A 1.65 kg walking robot stands on this piece, at times on it alone. It holds the servo that tilts the left ankle sideways. Datum: the middle of that servo's axis, which runs fore and aft 13 mm above the floor.

- Servo case: end faces 20.25 mm ahead and behind, 20 mm high, nose 10 mm inward, tail pointing outward to 30 mm. Each end face has a 12 mm boss, 1 mm high, on the axis, and M2 threads 21 mm outward (7 mm above and below the axis) and 28 mm outward.
- 20 mm discs turn 2 mm off the end faces. Bracket cheeks of 11 mm radius swing outside them, 5.6 mm off.
- The robot's centre plane is 29 mm inward; the other foot is beyond it.
- Support wanted: at least 70 mm ahead, 45 mm behind, 45 mm outward, and as far inward as will go.
- Stall torque: 1.7 N m.
- 1,000 a year, for smooth tables.

Sole and servo mount can be one piece of 1 mm 5052-H32, laser-cut and bent. The sole reaches 27 mm inward, which leaves 2 mm to the centre plane, then 56 mm outward, 86 mm ahead and 55 mm behind. Its long edges are turned up, 8 mm at most, to stiffen it.

Two tabs are bent up out of the sole on either side of the servo, and the window they leave lies under the case. Beside the servo's tail the tabs are low, so each reaches only the lower two of the three threads. Those are 9.9 mm apart, and alone would take 1.7 N m ÷ (2 × 9.9 mm) = 86 N each at stall. So each tab also closes round the servo's boss with a 12.3 mm jaw. The screws then work about 25 mm from the axis and take 17 N.

The jaws open inward: the servo is lowered in and slid outward. I estimate that the toe yields locally from 22 N; the robot weighs 16 N.

CAD program (build123d, mm):

```python
"""Left foot. A sole with raised edges, and two tabs, bent up out of it, that hold the ankle roll servo by its bosses and its tail.
The origin is on the floor, 13 mm below the middle of the servo's axis; x points outward, y back and z up."""

import math
from build123d import *

T = 1  # thickness of the sheet
BEND_R = 1  # inside radius of every bend
CORNER = T + BEND_R  # from a square bend's outer face to where the flat begins
BRAKE_FIT = 0.2
M2_CLEAR = 2.4
SERVO_H = 40.5
MOUNT_AT = 21
BOLT_R = 7
MOUNT_HOLES = [(MOUNT_AT, BOLT_R), (MOUNT_AT, -BOLT_R), (MOUNT_AT + BOLT_R, 0)]
BOSS_D = 12
CHEEK_W = 22
BRAKE_SPAN = SERVO_H + 2 * BRAKE_FIT  # between the tabs' inner faces
ANKLE_Z = 13
FOOT_IN, FOOT_OUT, TOE, HEEL = 27, 56, 86, 55
FOOT_CLIP, FOOT_END_W = 10, 42
FOOT_HOLE_X, FOOT_HOLES_Y = 31, (-74, 43)
FOOT_EDGE = [(-76, 3), (-58, 8), (-33, 8), (-29, 4.5), (3, 4.5), (8, 8), (45, 8)]  # place and height along the raised edges
FOOT_MOUNT = MOUNT_HOLES[1:]  # the tabs reach the lower two
TAB_IN, TAB_OUT, TAB_TOP, TAB_RELIEF = 11, 31, 3.5, 3
JAW_W, JAW_TOP, JAW_TIP, JAW_LEAD_IN = BOSS_D + 0.3, 8.5, 4, 0.5  # between the servo and the bracket's cheek each tab closes round the servo's boss
X, Y, Z = Vector(1, 0, 0), Vector(0, 1, 0), Vector(0, 0, 1)


def edge_at(origin, outward):
    """The plane of a flat's edge on z = 0: x runs along the edge and y points out of the sheet."""
    return Plane(origin, x_dir=Vector(outward).cross(Z), z_dir=Z)


def bend_axis(edge, angle):
    return Axis(edge.from_local_coords((0, 0, T + BEND_R if angle > 0 else -BEND_R)), edge.x_dir * math.copysign(1, angle))


def flange(edge, angle=90):
    """The plane of the flange that is bent up (down, if negative) from that edge."""
    hinge = bend_axis(edge, angle)
    turn = Axis((0, 0, 0), hinge.direction)
    return Plane(hinge.position + (edge.origin - hinge.position).rotate(turn, abs(angle)), x_dir=edge.x_dir, z_dir=edge.z_dir.rotate(turn, abs(angle)))


def bend(edge, spans, angle=90):
    """Bends the sheet over the spans of that edge, and gives the plane on which its flange is sketched."""
    for start, end in spans:
        with BuildSketch(Plane(edge.origin, x_dir=edge.x_dir, z_dir=-edge.y_dir)) as section:
            with Locations((start, 0)):
                Rectangle(end - start, T, align=Align.MIN)
        revolve(section.sketch, bend_axis(edge, angle), abs(angle))
    return flange(edge, angle)


def along(plane, distance):
    """The same plane, with its origin moved out along the flange."""
    return Plane(plane.origin + plane.y_dir * distance, x_dir=plane.x_dir, z_dir=plane.z_dir)


def outline(points, radii=None, mode=Mode.ADD):
    """A polygon in the open sketch; radii rounds the corners of those numbers."""
    with BuildSketch(mode=Mode.PRIVATE) as shape:
        turn = sum(a[0] * b[1] - a[1] * b[0] for a, b in zip(points, [*points[1:], points[0]]))
        Polygon(*(points if turn > 0 else points[::-1]), align=None)
        for corner, radius in (radii or {}).items():
            fillet(shape.vertices().sort_by_distance((*points[corner], 0))[0], radius)
    add(shape.sketch, mode=mode)


def holes(points, diameter):
    with Locations(*points):
        Circle(diameter / 2, mode=Mode.SUBTRACT)


middle, inner, outer = (FOOT_OUT - FOOT_IN) / 2, CORNER - FOOT_IN, FOOT_OUT - CORNER
left, right, root = middle - FOOT_END_W / 2, middle + FOOT_END_W / 2, BRAKE_SPAN / 2 + CORNER
with BuildPart() as foot:
    with BuildSketch():
        toe = [(inner, FOOT_CLIP - TOE), (left, -TOE), (right, -TOE), (outer, FOOT_CLIP - TOE)]
        heel = [(outer, HEEL - FOOT_CLIP), (right, HEEL), (left, HEEL), (inner, HEEL - FOOT_CLIP)]
        outline(toe + heel, {1: 4, 2: 4, 5: 4, 6: 4})
        holes([(middle + side * FOOT_HOLE_X, y) for side in (1, -1) for y in FOOT_HOLES_Y], M2_CLEAR)
        with Locations(((TAB_OUT - TAB_IN) / 2, 0)):
            Rectangle(TAB_IN + TAB_OUT, 2 * root, mode=Mode.SUBTRACT)
        with Locations((-TAB_IN - TAB_RELIEF / 2, 0), (TAB_OUT + TAB_RELIEF / 2, 0)):
            RectangleRounded(TAB_RELIEF, 2 * (root + T), T, mode=Mode.SUBTRACT)
    extrude(amount=T)
    for side, x in ((1, outer), (-1, inner)):
        edge = [(-side * y, height - CORNER) for y, height in FOOT_EDGE]
        with BuildSketch(bend(edge_at((x, 0), side * X), [sorted((edge[0][0], edge[-1][0]))])):
            outline([(edge[0][0], 0), *edge, (edge[-1][0], 0)], {2: 4, 3: 2, 4: 2, 5: 2, 6: 2, 7: 1.5})
        extrude(amount=T)
        span = sorted((-side * TAB_IN, side * TAB_OUT))
        with BuildSketch(along(bend(edge_at((0, -side * root), side * Y), [span]), ANKLE_Z - CORNER)):
            low, jaw, slope_from = CORNER - ANKLE_Z, JAW_W / 2, CHEEK_W / 2
            tab = [(-TAB_IN, low), (TAB_OUT, low), (TAB_OUT, TAB_TOP), (slope_from, TAB_TOP), (slope_from + TAB_TOP - JAW_TOP, JAW_TOP), (-JAW_TIP, JAW_TOP),
                   (-JAW_TIP, jaw + JAW_LEAD_IN), (2 * JAW_LEAD_IN - JAW_TIP, jaw), (0, jaw), (0, -jaw), (-TAB_IN, -jaw)]
            outline([(side * a, b) for a, b in tab], {2: 1, 3: 2, 4: 2, 5: 1, 10: 1})
            holes([(0, 0)], JAW_W)
            holes([(side * a, b) for a, b in FOOT_MOUNT], M2_CLEAR)
        extrude(amount=T)

result = foot.part
```
